- The floor of a bench syringe pump. Drive frame, cover and power socket all mount on it.
- Positions in mm from the pump's left end (x), front (y) and bench (z). The pan's underside is at z 3, on stick-on feet.
- Three frame blocks stand on it, with M3 screws from below at x/y 50/77, 50/88.5, 80/72.5, 80/87.5, 222.75/72.5 and 222.75/87.5.
- Between the blocks at x 80 and x 222.75 it carries a tilting moment of about 70 N x 51 mm = 3570 N mm.
- A thin plastic cover drops over it. Inside, at z 3, this spans x 1.8–228.2 and y 1.8–102.2, and closes in by 1° a side. Its M3 screws enter at x 23 and 207, z 9, front and rear.
- An M8 power socket faces right: seat at x 225.3, axis y 35, z 17. It must stay behind when the cover comes off.
- Spills are possible. 300 a year, no press tools.

Laser cutting and folding need no special tool at 300 a year, and zinc protects the steel from spills. The sheet is 1.5 mm thick.

Front and rear are folded up 11 mm. These flanges take the cover's screws, and they stiffen the floor: its second moment of area rises from 28 to about 970 mm⁴. The tilting moment then gives 3570 x 9.4 / 970 = 35 MPa at the flange tops. The ends stay open.

The flanges stand 0.5 mm inside the cover at the bottom and 0.3 mm at their tops, as the cover narrows upward.

The socket sits on a 14 mm wide tab folded from the same sheet, so the push of the plug lands on steel and not on the cover. Slots 1.5 mm wide on both sides run past the start of the bend, so the sheet does not tear there.

Inside bend radii are one thickness. The 4.2 mm holes for clinch nuts end only 0.9 mm from the bends, so they are drilled after folding.

CAD program (OpenSCAD, mm):

```openscad
// Base pan.

$fn = 96;
eps = 0.01;

LENGTH = 230;
DEPTH = 104;
RIM_Z = 3;
AXIS_Y = 80;  // the plane of syringe, slot and lead screw
CASE_SCREW_X = [23, 207];
CASE_SCREW_Z = 9;
SOCKET_Y = 35;
SIDE_Z = 17;
PAN_T = 1.5;
PAN_X = [2.5, LENGTH - 2.5];
PAN_Y = [2.3, DEPTH - 2.3];
FLANGE_Z = 14;
TAB_X = 225.3;
TAB_W = 14;
TAB_Z = 24;
RELIEF_W = 1.5;
RELIEF_L = 6.5;
CLINCH_D = 4.2;
DRIVE_X = 75;
BLOCK_T = 10;
FOOT_Y = [-7.5, 7.5];
END_X = 219;
END_T = 7.5;
MOTOR_X = 47;
MOUNT_T = 6;
MOUNT_FOOT_Y = [-3, 8.5];
// clearance holes
CLEAR_3 = 3.4;
CLEAR_8 = 8.2;

BLOCK_FEET_AT = [
    for (block = [[MOTOR_X, MOUNT_T, MOUNT_FOOT_Y], [DRIVE_X, BLOCK_T, FOOT_Y], [END_X, END_T, FOOT_Y]])
        for (y = block[2]) [block[0] + block[1] / 2, AXIS_Y + y]
];

function unit(v) = v / norm(v);
function left(v) = [-v[1], v[0]];

// The line moved to its left by d, its square left turns rounded about the centres of that radius.
function rounded(line, radius, d) = let (last = len(line) - 1, steps = $fn / 4) [
    line[0] + d * left(unit(line[1] - line[0])),
    for (i = [1 : last - 1])
        let (a = unit(line[i] - line[i - 1]), b = unit(line[i + 1] - line[i]))
            for (s = [0 : steps])
                let (t = 90 * s / steps)
                    line[i] + radius * (b - a) - (radius - d) * (cos(t) * b - sin(t) * a),
    line[last] + d * left(unit(line[last] - line[last - 1]))
];

// The section of a bent sheet: it lies to the left of the line, whose corners have that radius.
module bent(line, thickness, radius) {
    outer = rounded(line, radius, 0);
    inner = rounded(line, radius, thickness);
    polygon(concat(outer, [for (i = [len(inner) - 1 : -1 : 0]) inner[i]]));
}

module sheet() {
    difference() {
        translate([PAN_X[0], 0, 0])
            rotate([90, 0, 90])
                linear_extrude(PAN_X[1] - PAN_X[0])
                    bent([[PAN_Y[0], FLANGE_Z], [PAN_Y[0], RIM_Z], [PAN_Y[1], RIM_Z], [PAN_Y[1], FLANGE_Z]],
                         PAN_T, 2 * PAN_T);
        translate([0, 0, RIM_Z - eps])
            linear_extrude(PAN_T + 2 * eps) {
                translate([PAN_X[1], SOCKET_Y])
                    square([2 * RELIEF_L, TAB_W + 2 * RELIEF_W], center = true);
                for (at = BLOCK_FEET_AT)
                    translate(at) circle(d = CLEAR_3);
            }
    }
}

// tab for the DC socket
module tab() {
    translate([0, SOCKET_Y, 0])
        rotate([90, 0, 0])
            linear_extrude(TAB_W, center = true)
                bent([[PAN_X[1] - RELIEF_L - eps, RIM_Z], [TAB_X, RIM_Z], [TAB_X, TAB_Z]],
                     PAN_T, 2 * PAN_T);
}

difference() {
    union() {
        sheet();
        tab();
    }
    translate([TAB_X - PAN_T - eps, SOCKET_Y, SIDE_Z])
        rotate([0, 90, 0])
            cylinder(d = CLEAR_8, h = PAN_T + 2 * eps);
    for (x = CASE_SCREW_X)
        translate([x, 0, CASE_SCREW_Z])
            rotate([-90, 0, 0])
                cylinder(d = CLINCH_D, h = DEPTH);
}
```
